Users lift a full magazine of sample plates out of the instrument by one hand. Design its folding handle; 300 a year.

Datum: midway between the two pivots, which lie on one axis across the magazine, 6 mm above its upper face. That face is 104 mm long and 156 mm across. The pivots are 3.2 mm rivets through lugs whose inner faces are 156 mm apart. Plates go in from above through an opening 87 × 128.3 mm, centred under the datum, its longer side along the pivot axis. Midway along its longer sides, notches 42 mm wide widen it to 95.5 mm, for the ears of the weight that lies on the plates. The handle must leave it free when folded to either side.

The load is 45 N; allow 90 N for a snatch, spread over a hand 80 mm wide. Bare hands, often gloved, and frequent wiping.

A bail that folds down round the opening meets the brief with one part. I cut a strip of 3 mm 5052 aluminium, round its edges, fold it twice, drill both eyes in line and anodise it.

The bar lies 49 mm from the pivots, outside the opening's 43.5 mm and, by 1.25 mm, its notches' 47.75 mm. The legs are 155.5 mm apart over their outsides, 0.25 mm clear of each lug. Upright, the handle leaves 55 mm above the magazine, room for a gloved hand.

The strip is 12 mm wide, so folded down it rests on the magazine. The legs taper to round ends of 5.5 mm radius, which turn past the upper face with 0.5 mm to spare.

The bar bends across its thin side. Taken as simply supported, it sees 45 × (76 − 20) = 2,520 N mm. The section is 12 × 3² / 6 = 18 mm³, less 1 mm³ for its rounded edges, which makes 148 MPa. The alloy yields near 190, so a snatch leaves it straight. The eyes are 3.4 mm for the rivets.

Square edges would cut into a bare hand that carries 45 N or wipes them, so the strip's are rounded to 1 mm, along the bar and right round the legs' ends.

CAD program (CadQuery, mm):

```python
"""Handle."""

import cadquery as cq

HEAVY = 3
CASSETTE_L = 104
CASSETTE_W = 156
HANDLE_H = 12
HANDLE_PIVOT = 6
RIVET_HOLE = 3.4


def folded_strip(b, x):
    """A strip folded to a U: the bar's outer face lies at x, those of the legs at b to either side."""
    length = HANDLE_PIVOT - x
    outside = (
        cq.Workplane("XY", origin=(x, 0, 0))
        .box(length, 2 * b, 2 * HANDLE_H, centered=(False, True, True))
        .edges("|Z and <X")
        .fillet(2 * HEAVY)
    )
    inside = (
        cq.Workplane("XY", origin=(x + HEAVY, 0, 0))
        .box(length, 2 * (b - HEAVY), 2 * HANDLE_H, centered=(False, True, True))
        .edges("|Z and <X")
        .fillet(HEAVY)
    )
    return outside.cut(inside)


def make_handle():
    b, x = CASSETTE_W / 2 - 0.25, -CASSETTE_L / 2
    # trims the strip to its width; arcs of 18 lead the legs into their round ends without a corner
    outline = (
        cq.Workplane("XZ")
        .moveTo(2 * x, -HANDLE_PIVOT)
        .lineTo(-3.5, -HANDLE_PIVOT)
        .tangentArcPoint((1.54, -5.28), relative=False)
        .threePointArc((5.5, 0), (1.54, 5.28))
        .tangentArcPoint((-3.5, HANDLE_PIVOT), relative=False)
        .lineTo(2 * x, HANDLE_PIVOT)
        .close()
        .extrude(CASSETTE_W, both=True)
    )
    rivet_holes = cq.Workplane("XZ", origin=(0, b, 0)).circle(RIVET_HOLE / 2).extrude(CASSETTE_W)
    return (
        folded_strip(b, x)
        .intersect(outline)
        .edges("|Y")
        .filter(lambda e: e.Center().x < x / 2)
        .fillet(1)  # for bare hands; from the bar it runs on round both legs
        .cut(rivet_holes)
    )


result = make_handle()
```
